- Two of these, 140 mm apart, form the mast of a robot with two cantilevered trays: 3,000 a year.
- Datum: lower end, middle of the section; y back, z up. Back face at y 20, front face at y −20.
- Foot: a steel cheek beside each mast leg, with M5 threads at y ±13.5, z 25 and 70. M5 × 25 screws come from the other side.
- Back: tray brackets, 4 mm thick, with M6 × 16 screws at z 166, 188, 389 and 411; a plastic cover with M4 screws at z 103, 333 and 553.
- Front: head bracket with M5 screws at z 443 and 608. Its flat seat ends at z 628.
- There is no access for nuts behind any of these.
- Load on each: 38 N m, bending it backwards, and up to 1.3 kN pull on a tray screw.
- Cables are tied along it.

A constant section with holes calls for an extruded profile, sawn to 623 mm and then drilled and tapped. The section is 20 by 40 mm, deep in the direction of the bending.

Threads decide the walls. With no room for nuts, every screw at the front and back bites into the profile itself, so those walls are 13 mm thick. An M6 × 16 through a 4 mm bracket then has 12 mm of thread, two diameters, against its 1.3 kN. The hollow between them is 11 by 14 mm, which leaves 4.5 mm sides and saves weight where little stress runs.

The foot screws pass at y ±13.5, the middle of the thick walls, so they clamp on solid metal and cannot crush the hollow. Those 5.5 mm holes make the weakest section: 38 N m over about 3,200 mm³ is 12 MPa, far below what 6063-T6 bears.

The part in CadQuery (millimetres):

```python
"""Upright. An extrusion whose narrow walls are thick enough to be tapped and bolted through."""

import cadquery as cq

TRAY_LEVELS = (745, 968)
TRAY_DEPTH = 18
BACK_SCREW_Z = (620, 850, 1070)
TOP_PLATE_Z = (511, 517)
UPRIGHT = (20, 40)
UPRIGHT_TOP = 1140
UPRIGHT_VOID, UPRIGHT_TAPPED = (11, 14), 16
CHEEK_SCREWS = (13.5, (25, 70))
TRAY_BRACKET_DROP = (22, 44)
HEAD_SCREW_Z = (960, 1125)
CLEAR = {3: 3.4, 4: 4.5, 5: 5.5, 6: 6.6, 8: 9}  # clearance holes, ISO 273 medium


def rows(pattern):
    across, ys = pattern
    return [(s * across, y) for y in ys for s in (-1, 1)]


def tray_screw_heights():
    return [z - TRAY_DEPTH - drop for z in TRAY_LEVELS for drop in TRAY_BRACKET_DROP]


def upright_threads():
    """(size, height on the upright, 1 for its back or -1 for its front)"""
    listed = ((6, tray_screw_heights(), 1), (4, BACK_SCREW_Z, 1), (5, HEAD_SCREW_Z, -1))
    return [(size, z - TOP_PLATE_Z[1], side) for size, heights, side in listed for z in heights]


length = UPRIGHT_TOP - TOP_PLATE_Z[1]
void = cq.Workplane("XY").rect(*UPRIGHT_VOID).extrude(length).edges("|Z").fillet(2)
upright = cq.Workplane("XY").rect(*UPRIGHT).extrude(length).edges("|Z").fillet(1.5).cut(void)

for size, z, side in upright_threads():
    upright = upright.cut(
        cq.Workplane("XZ", origin=(0, side * UPRIGHT[1] / 2, z))
        .circle(size / 2)
        .extrude(UPRIGHT_TAPPED, both=True)
    )

upright = upright.cut(
    cq.Workplane("YZ")
    .pushPoints(rows(CHEEK_SCREWS))
    .circle(CLEAR[5] / 2)
    .extrude(UPRIGHT[0], both=True)
)

result = upright
```
